The rear band of a pool cleaner has a lens-shaped opening, about 96 x 29.5 mm between two arcs of 88 mm radius, and this part closes its left side and holds half of a trim weight. Those sizes are on the middle plane; from there the opening widens outward by 0.8 degrees all round. Taking the opening's centre on the middle plane as datum, the band's edge lies 25.6 mm out and slopes inward by 2.3 degrees toward +x and 1.6 degrees toward the lower arc. A bead 3 mm wide and 1.1 mm high runs round the opening on the middle plane. The weight is a steel bar of 20 x 8 x 35 mm and 45 g, centred on the datum with its length across that plane and its 20 mm side along x, the opening's long way. From the right comes another insert, whose 9 mm fingers reach 4.6 mm past the middle at x = -25 on the upper arc and x = +25 on the lower. The head is jolted six times a second in chlorinated water and stands in the sun. 40,000 a year are needed, fitted without tools.

The only structure to hold on to is the bead, so the insert is a cup that stops against one side of it and hooks behind the other. Two latches do this, at x = +25 on the upper arc and x = -25 on the lower, clear of the opposite insert's fingers. Notches in the wall let those fingers pass.

Each latch is 1.5 mm thick at its tip, 1.9 mm at its root and about 17 mm long, and must bend 0.7 mm for the ends of its flat hook to pass the curved bead. The strain is at most 1.5 x 1.9 x 0.7 / 17² = 0.7%, which is easy for ASA. ASA also stands the sun on the visible face.

The cup has a 1.4 mm wall and a 2.2 mm face that follows the band's slope and stands 1.2 mm proud. Four cross ribs cradle half the bar, two notched for it and two beside it, with a thin gap for adhesive. Once glued, the bar ties both inserts together across the bead. The part is injection moulded, with slides for the hooks.

The part in build123d (millimetres):

```python
"""Rear insert left. The origin is on the middle plane, 0.25 mm below the opening's centre; x runs along the opening, y toward its upper arc."""

import functools
import math
from build123d import *

CORE_DRAFT = 0.5
SIDE_DRAFT = 0.8
BACK_X = 213.5
TAIL_HALF_W = 28
TAPER_X = 112
BACK_HALF_W = 23
LOOP_AT = (160, 73)
LOOP_TILT = 35
LOOP_R, LOOP_RISE, LOOP_DROP = 88, 15, 14.5
LOOP_BEAD_H, LOOP_BEAD_W = 1.1, 3
CATCH_PLAY = 0.2  # behind each barb
INSERT_PLAY, INSERT_PROUD = 0.25, 1.2
INSERT_FACE_T, INSERT_WALL, CRADLE_T = 2.2, 1.4, 1.5
LATCH_X, LATCH_W, LATCH_T, LATCH_L, LATCH_FREE, LATCH_BARB = 25, 9, 1.5, 3, 14, 0.6
BALLAST, BOND_LINE = (20, 8, 35), 0.2
LOOP_TOP_Y, LOOP_LOW_Y, BALLAST_Y = LOOP_RISE - LOOP_R, LOOP_R - LOOP_DROP, (LOOP_RISE - LOOP_DROP) / 2
INSERT_SEAT = (LOOP_BEAD_W + CATCH_PLAY) / 2
STANDING = (Align.CENTER, Align.MIN)


def polar(radius, degrees, centre=(0, 0)):
    return centre[0] + radius * math.cos(math.radians(degrees)), centre[1] + radius * math.sin(math.radians(degrees))


def oval(grow=0, tip=1.2):
    """The opening of the rear loop, in the loop's own plane."""
    with BuildSketch(mode=Mode.PRIVATE) as opening:
        with Locations((0, LOOP_TOP_Y)):
            Circle(LOOP_R + grow)
        with Locations((0, LOOP_LOW_Y)):
            Circle(LOOP_R + grow, mode=Mode.INTERSECT)
        fillet(opening.vertices(), tip)
    return opening.sketch


def back_half_width(x):
    return TAIL_HALF_W - (TAIL_HALF_W - BACK_HALF_W) * (x - TAPER_X) / (BACK_X - TAPER_X)


def latch_places(hand):
    """Where an insert's two latches stand: x, y and the outward angle."""
    top = math.degrees(math.acos(hand * LATCH_X / LOOP_R))
    return [(*polar(LOOP_R, top, (0, LOOP_TOP_Y)), top), (*polar(LOOP_R, top - 180, (0, LOOP_LOW_Y)), top - 180)]


def insert_face():
    """The plane of an insert's face, which follows the band's edge."""
    lean = polar((TAIL_HALF_W - BACK_HALF_W) / (BACK_X - TAPER_X), -LOOP_TILT)
    return Plane((0, 0, back_half_width(LOOP_AT[0]) + INSERT_PROUD), z_dir=(*lean, 1))


def rear_insert(hand):
    """A cup that fills one side of the rear loop; z runs outward from the middle plane."""
    depth, face, arm = TAIL_HALF_W + 4, insert_face(), -LOOP_BEAD_H - INSERT_PLAY
    with BuildPart() as cradle:
        with BuildSketch(Plane.XZ):
            with Locations([(way * x, depth) for way in (1, -1) for x in (BALLAST[0] / 5, BALLAST[0] / 2 + CRADLE_T / 2 + BOND_LINE - 0.1)]):
                Trapezoid(CRADLE_T, depth - INSERT_SEAT - 6, 90 - CORE_DRAFT, rotation=180, align=STANDING)
        extrude(amount=LOOP_RISE + 2, both=True)
        with BuildSketch(Plane.XY.offset(BALLAST[2] / 2 + BOND_LINE)):
            with Locations((0, BALLAST_Y)):
                Rectangle(BALLAST[0] - 1, BALLAST[1] + BOND_LINE)
        extrude(amount=-BALLAST[2] / 2, taper=-CORE_DRAFT, mode=Mode.SUBTRACT)
    with BuildPart() as room:
        extrude(Pos(Z=INSERT_SEAT) * oval(-INSERT_PLAY - INSERT_WALL, 0.8), amount=depth, taper=SIDE_DRAFT)
        split(bisect_by=face.offset(-INSERT_FACE_T), keep=Keep.BOTTOM)
        add(cradle.part, mode=Mode.SUBTRACT)
    with BuildPart() as latch:  # x points outward, from the loop's wall
        tip, barb = -INSERT_SEAT - LATCH_L, LATCH_BARB - LOOP_BEAD_H
        with BuildSketch(Plane.XY.offset(tip)):
            with Locations((arm - LATCH_T / 2, 0)):
                Rectangle(LATCH_T, LATCH_W)
        extrude(amount=depth - tip, taper=-0.6)
        with BuildSketch(Plane.XZ):
            Polygon((arm - 0.5, tip + 0.2), (arm, tip + 0.2), (barb, -INSERT_SEAT - 0.6), (barb, -INSERT_SEAT), (arm - 0.5, -INSERT_SEAT), align=None)
        extrude(amount=LATCH_W / 2 - 0.2, both=True)
    with BuildPart() as insert:
        extrude(Pos(Z=INSERT_SEAT) * oval(-INSERT_PLAY), amount=depth, taper=-SIDE_DRAFT)
        add(room.part, mode=Mode.SUBTRACT)
        # Notches in the wall leave each latch free to bend, and pass the other insert's latches
        for way, height in ((hand, LATCH_FREE), (-hand, LATCH_L + 0.4)):
            for x, y, angle in latch_places(way):
                with BuildSketch(Plane((x, y, INSERT_SEAT), x_dir=(*polar(1, angle), 0))):
                    Rectangle(8, LATCH_W + 4)
                extrude(amount=height, taper=1, mode=Mode.SUBTRACT)
        with Locations([Location((x, y, 0), (0, 0, angle)) for x, y, angle in latch_places(hand)]):
            add(latch.part)
        split(bisect_by=face, keep=Keep.BOTTOM)
    return insert.part


@functools.cache
def make_rear_insert_left():
    return rear_insert(1)


result = make_rear_insert_left()
```
